A potentiometer reads the angle of a servo's output gear. This small piece joins the two, and any play in it becomes a position error.
- Datum: lower end of the gear's hollow, on the axis.
- Gear side: a seat 4.6 mm in diameter with two flats 4.0 mm apart, 6.2 mm deep.
- Sensor side: a 3 mm shaft with two flats 2.2 mm apart, entering from below up to z = 3.0. It turns freely without stops, so its flats can take any angle to the seat's.
- The sensor is fitted and removed by sliding it along the axis. Its shaft tolerates only a few newtons of thrust.
- Motion ±90°, with negligible torque; light grease, up to about 80 °C.
- 5,000 pieces a year.

Zero play and low thrust pull against each other, so the two ends do different jobs. The upper 2.2 mm is a solid head, 0.1 mm larger than the seat in diameter and across the flats. It alone is pressed into the gear.

Below it hang two jaws, 3.8 mm long. They span 4.3 mm in the 4.6 mm seat, so they are free to spring. Pads 0.8 mm long stand 2.12 mm apart, and the shaft's 2.2 mm flats push each out by 0.04 mm. We estimate a pinch of about 3 N a side, to be tested.

A 0.3 mm lead-in guides the shaft. It stops 1 mm short of the head, so it can float without being pushed.

Acetal suits this: it springs, slides well and stands grease. It is injection moulded, and the slot between the jaws runs straight through, so the mould opens along it without slides.

The model, in build123d:

```python
"""Sensor coupling. Only the flatted head is pressed into the output gear. The jaws hang free in the seat and pinch the flats of the sensor's shaft
with 3 N each: there is no play, and the shaft slides in and floats with under 3 N of thrust.
Here z = 0 is the lower end of the jaws, 0.2 mm above the lower end of the gear's hollow."""

from build123d import *

LEAD_IN = 0.3
JOURNAL_CHAMFER = 0.2
COUPLING_SEAT = 4.6
COUPLING_FLATS = 4
COUPLING_PRESS = 0.1
COUPLING_H, JAW_L, JAW_W, JAW_SPAN, JAW_GAP = 6, 3.8, 2.6, 4.3, 2.3
JAW_PAD_L, JAW_PINCH = 0.8, 0.04  # each jaw is sprung so far by the sensor's shaft
POT_SHAFT_D = 3
POT_FLATS = 2.2


def edges_at(shape, z):
    return [e for e in shape.edges() if abs(e.bounding_box().min.Z - z) < 1e-4 and abs(e.bounding_box().max.Z - z) < 1e-4]


def flatted_outline(d=POT_SHAFT_D, flats=POT_FLATS):
    """A round with two flats: the potentiometer's shaft, or the coupling and its seat."""
    with BuildSketch(mode=Mode.PRIVATE) as outline:
        Circle(d / 2)
        Rectangle(2 * d, flats, mode=Mode.INTERSECT)
    return outline.sketch


def prism(outline, z0, z1, mode=Mode.ADD):
    """Extrudes an outline between two heights, in the part that is being built."""
    return extrude(outline.moved(Pos(0, 0, z0)), amount=z1 - z0, dir=(0, 0, 1), mode=mode)


def jaw_gap_outline():
    """The slot between the coupling's jaws, seen along y: a lead-in, the two pads, and room over them."""
    gap, pad = JAW_GAP / 2, POT_FLATS / 2 - JAW_PINCH
    side = [(pad + LEAD_IN, 0), (pad, 2 * LEAD_IN), (pad, 2 * LEAD_IN + JAW_PAD_L), (gap, 3 * LEAD_IN + JAW_PAD_L), (gap, JAW_L)]
    with BuildSketch(Plane.XZ, mode=Mode.PRIVATE) as outline:
        Polygon(*side, *[(-x, z) for x, z in reversed(side)], align=None)
        fillet(outline.vertices().group_by(Axis.Y)[-1], LEAD_IN)
    return outline.sketch


with BuildPart() as coupling:
    prism(flatted_outline(COUPLING_SEAT + COUPLING_PRESS, COUPLING_FLATS + COUPLING_PRESS), JAW_L, COUPLING_H)
    chamfer(edges_at(coupling, COUPLING_H), JOURNAL_CHAMFER)
    prism(flatted_outline(JAW_SPAN, JAW_W), 0, JAW_L)
    extrude(jaw_gap_outline(), amount=JAW_W / 2, both=True, mode=Mode.SUBTRACT)

result = coupling.part
```
